A short arm of square steel tube holds a gear motor on its side, and its free end is open. I need that end closed, and held square while the arm is twisted. The tube is 38.1 mm square outside with a 4.76 mm wall and outer corners of 7 mm radius, cut square; its axis is the datum. The far end is already closed by welding.

At worst, the motor's rod twists the arm with about 200 N m, when someone sits where they shouldn't. Rain gets near it, and the whole frame is painted once it is complete. One per ride, 60 a year.

Twist tries to push an open square end into a diamond. A flat sheet across it resists that in its own plane, where even thin metal is stiff, so 1.5 mm S235 is enough.

I laser-cut it 33.3 mm square with 4.8 mm corners. Each edge then lies on the middle of the tube's wall. It can't fall in, and 2.4 mm of wall stays bare all round as a ledge for a corner weld that doesn't stand outside the tube.

Since the other end is closed, the last weld would trap hot air and blow out. A 5 mm hole in the centre vents it. Left open, the hole would let damp into the bare inside of the tube, and it sits too high to drain it. So it is closed with a dab of paintable sealant once the weld is cold, before the frame is painted. The model shows the cap as it is cut, without the sealant.

The model, in OpenSCAD:

```openscad
// Rear arm cap.

$fn = 96;

T2 = 1.52;
T5 = 4.76;
SQUARE = [38.1, 38.1, 2.4];
HEAVY_SQUARE = [SQUARE[0], SQUARE[1], T5];
CAP_VENT = 5;  // closed with paintable sealant once the weld is cold, before painting

wide = HEAVY_SQUARE[0];
high = HEAVY_SQUARE[1];
wall = HEAVY_SQUARE[2];

module rounded_rectangle(x, y, r) {
    offset(r = r)
        square([x - 2 * r, y - 2 * r], center = true);
}

linear_extrude(height = T2)
    difference() {
        rounded_rectangle(wide - wall, high - wall, wall);
        circle(d = CAP_VENT);
    }
```
